- Drives a 110-tooth ring gear from the end of a steel hub, at 10:1.
- Ring gear: normal module 1, 20° pressure angle, 18° helix, left hand, shift -0.1, axis 64 mm away.
- Measured from the hub's end face, the ring gear's teeth lie between 0.5 and 12.5 mm. A roof stands at 13.5 mm, and the pocket around is 17 mm across.
- The hub's end is 23 mm across. Its bore is 10 mm for 11.5 mm of depth, then narrows to 9 mm down to 16 mm.
- 7.6 N m at peak, reversing, with 1,410 N across the teeth; 2,000 rpm in grease.
- It must fit at any angle, without a keyway.
- Yearly need: 500.

The ratio fixes 11 teeth, right hand, and a profile shift of +0.5 thickens them at the root. The teeth are 13 mm long, so they cover the wheel's whole face and end 0.5 mm under the roof.

Each tooth meets the wheel ten times per turn of the table, so the steel is 16MnCr5, hobbed and case-hardened. The part is short and solid, and its shank is ground afterwards, true to the teeth.

The root circle is 10.07 mm and the shank 10.03 mm, so the hob can run out over the shank. A round relief of 1 mm radius, down to 9.7 mm, separates the two. Bending there comes from the 1,410 N, which is 1,310 N along the pitch circle and 520 N away from the ring gear, both at 7.5 mm, and from the helix's thrust, 425 N at 5.8 mm from the axis. In the worse direction of drive that makes √(9.8² + (3.9 + 2.5)²) = 11.7 N m on 90 mm³, about 130 MPa.

The shank presses into the 10 mm bore with 0.03 mm of interference. A straight-knurled tip, 4 mm long, cuts into the 9 mm bore as a second lock and needs no clocking.

The part in CadQuery (millimetres):

```python
"""Pinion. The teeth stand on z = 0, where they stop on the hub."""

import math
import cadquery as cq

BREAK = 0.3  # broken edges and the mouths of holes
LEAD = 0.5  # lead-in of seats and spigots
PRESS = 0.03  # on the diameters of the shank's seat and its knurled tip
MODULE, HELIX, PRESSURE, BACKLASH = 1, 18, 20, 0.012  # the backlash comes off each gear and leaves 0.02 in the mesh at 20 C
PINION_TEETH = 11
PINION_SHIFT = 0.5
WHEEL_FOOT = 3.5
WHEEL_TOP = 15.5
PINION_L = 13
SHANK_D, SHANK_SEAT, KNURL_D, SHANK_L = 10, 11, 9, 15
RELIEF_R, RELIEF_D = 1, 9.7  # the round relief between shank and teeth
ADAPTER_T = 16
FLANGE_L = 28
FLANGE_TOP = ADAPTER_T + FLANGE_L
HUB_TOP = 47


def involute(angle):
    return math.tan(angle) - angle


def pitch_diameter(teeth):
    return teeth * MODULE / math.cos(math.radians(HELIX))


def tip_diameter(teeth, shift):
    return pitch_diameter(teeth) + 2 * MODULE * (1 + shift)


def twist(teeth, length):
    return math.degrees(2 * length * math.tan(math.radians(HELIX)) / pitch_diameter(teeth))


def tooth_plan(teeth, shift, first):
    """The transverse section of a helical gear, with a tooth at the angle first."""
    pitch, tip = pitch_diameter(teeth) / 2, tip_diameter(teeth, shift) / 2
    pressure = math.atan(math.tan(math.radians(PRESSURE)) / math.cos(math.radians(HELIX)))
    base, root = pitch * math.cos(pressure), tip - 2.25 * MODULE
    half = (math.pi / 2 + 2 * shift * math.tan(math.radians(PRESSURE))) / teeth - BACKLASH / 2 / pitch + involute(pressure)
    form = max(base, root + 0.3 * MODULE)
    flank = [(r, half - involute(math.acos(base / r))) for r in (form + (tip - form) * k / 4 for k in range(5))]
    spot = lambda r, turn: (r * math.cos(turn), r * math.sin(turn))
    plan = cq.Workplane("XY", origin=(0, 0, -RELIEF_R))
    for k in range(teeth):
        middle, step = math.radians(first) + 2 * math.pi * k / teeth, 2 * math.pi / teeth
        rising, falling = ([spot(r, middle + way * t) for r, t in flank] for way in (-1, 1))
        plan = (
            plan.spline(rising)
            .threePointArc(spot(tip, middle), falling[-1])
            .spline(falling[::-1])
            .threePointArc(spot(root, middle + step / 2), spot(form, middle + step - flank[0][1]))
        )
    return plan.close()


seat, knurl, blank = SHANK_D + PRESS, KNURL_D + PRESS, tip_diameter(PINION_TEETH, PINION_SHIFT) + 2 * BREAK
middle, length = FLANGE_TOP + (WHEEL_FOOT + WHEEL_TOP) / 2 - HUB_TOP + RELIEF_R, PINION_L + RELIEF_R
plan = tooth_plan(PINION_TEETH, PINION_SHIFT, 180 - twist(PINION_TEETH, middle))  # a tooth faces the wheel at half height
relief = (
    cq.Workplane("XZ")
    .moveTo(RELIEF_D / 2 + blank / 2, -RELIEF_R)
    .slot2D(blank, 2 * RELIEF_R)
    .revolve(360, (0, 0, 0), (0, 1, 0))
)
tip = (
    cq.Workplane("XY", origin=(0, 0, -SHANK_L))
    .circle(knurl / 2)
    .extrude(SHANK_L - SHANK_SEAT)
    .faces("<Z")
    .edges()
    .chamfer(LEAD)
)
shank = (
    cq.Workplane("XY", origin=(0, 0, -SHANK_SEAT))
    .circle(seat / 2)
    .extrude(SHANK_SEAT - RELIEF_R)
    .faces("<Z")
    .edges()
    .chamfer(BREAK)
    .union(tip)
)
pinion = (
    plan.twistExtrude(length, twist(PINION_TEETH, length))  # right hand
    .union(shank)
    .cut(relief)
)

result = pinion
```
